A gripper's finger floats on a spring inside a round case. This part is the case's top and fixes it to the jaw. Depths are from the jaw's underside, on the finger's axis.

- The jaw has an 8 mm hole, 9.2 mm deep. An M4 lock screw enters it radially, 4.5 mm above the underside, from 0° on one finger and from 180° on the other.
- A ring-shaped sensor, 29 mm across and 6 mm high, is glued in facing down, with its underside at depth 10.5 mm. Its 4.6 mm plug enters at 135°, depth 7.5 mm, on both fingers.
- A 10 mm spring pushes up inside the sensor.
- A disc 34 mm across, its top at depth 22.5 mm, must be stopped after rising 5 mm.
- The lower case starts at depth 11.5 mm: 41 mm outside, 37 mm inside, with four M2 screws at depth 15 mm (0°, 90°, 180°, 270°).
- The axes of the two fingers come within 41.2 mm.
- Load: 20 N sideways at depth 105 mm.
- Two per gripper, 4,000 a year.

The 20 N sideways load makes 2.1 Nm at the jaw, at worst all of it through an 8 mm stub. In plastic that would creep, so I turn the lid from 6061-T6, where the stub sees about 45 MPa. It is anodised.

The stub is 8 mm long and has two opposite flats, 7 mm apart. The lock screw comes from opposite sides on the two fingers while the plug stays at 135°, so two flats let one lid serve both.

The body is 41 mm across, which just lets the fingers pass the 41.2 mm limit. Its room is 30 mm wide for the sensor, under a roof 4.5 mm thick that also bears the spring.

A skirt, 36.6 mm across and 6 mm long, centres the lower case and holds the M2 threads in 3.3 mm of wall. It ends at depth 17.5 mm, exactly where the disc must stop, so it is the end stop too. The top edge is rounded to 8 mm.

The part in OpenSCAD (millimetres):

```openscad
// Finger lid. Z points up along the finger's axis; the jaw's underside is at z = -121.5, so a depth d lies at z = -121.5 - d.

$fn = 180;
eps = 0.01;

SLIP = 0.02;

CARRIER_Z = [-121.5, -112.3];
POD_R = 20.5;
POD_SEAM = -133;
POD_WALL = 2;
LID_STUB_D = 8;
LID_STUB_H = 8;
LID_SKIRT = 6;
POD_SCREW_ANGLES = [0, 90, 180, 270];
POD_PLUG_ANGLE = 135;
POD_PLUG_Z = -129;
LID_ROOM_R = 15;
LID_ROOF = -126;
LID_FLAT = 3.5;
POD_PLUG_D = 5;
POD_SCREW_DROP = 3.5;
POD_SCREW_Z = POD_SEAM - POD_SCREW_DROP;

SHOULDER_R = 8;
CHAMFER = 0.5;


// Points of an arc about centre c, from angle a0 to a1.
function arc(c, r, a0, a1, steps = 45) =
    [for (i = [0:steps]) let (a = a0 + (a1 - a0) * i / steps) c + r * [cos(a), sin(a)]];


// A hole from the pod's outside, straight in towards the axis.
module radial_bore(angle, z, d, depth) {
    rotate([0, 0, angle])
        translate([POD_R - depth, 0, z])
            rotate([0, 90, 0])
                cylinder(d = d, h = depth + eps, $fn = 96);
}


module finger_lid_section() {
    top = CARRIER_Z[0];
    skirt = POD_R - POD_WALL - 0.2;
    stub = LID_STUB_D / 2 - SLIP;
    stub_top = top + LID_STUB_H;
    skirt_end = POD_SEAM - LID_SKIRT;

    polygon(concat(
        [
            [0, stub_top],
            [stub - CHAMFER, stub_top],
            [stub, stub_top - CHAMFER],
            [stub, top]
        ],
        arc([POD_R - SHOULDER_R, top - SHOULDER_R], SHOULDER_R, 90, 0),
        [
            [POD_R, POD_SEAM],
            [skirt, POD_SEAM],
            [skirt, skirt_end + CHAMFER],
            [skirt - CHAMFER, skirt_end],
            [LID_ROOM_R, skirt_end],
            [LID_ROOM_R, LID_ROOF],
            [0, LID_ROOF]
        ]
    ));
}


module finger_lid() {
    difference() {
        rotate_extrude() finger_lid_section();

        // flats on the stub
        for (a = [0, 180])
            rotate([0, 0, a])
                translate([LID_FLAT, -LID_STUB_D / 2, CARRIER_Z[0] + 1])
                    cube([2, LID_STUB_D, LID_STUB_H]);

        // screws
        for (a = POD_SCREW_ANGLES)
            radial_bore(a, POD_SCREW_Z, 2, POD_R - LID_ROOM_R + 1);

        // plug
        radial_bore(POD_PLUG_ANGLE, POD_PLUG_Z, POD_PLUG_D, POD_R - LID_ROOM_R + 1);
    }
}


finger_lid();
```
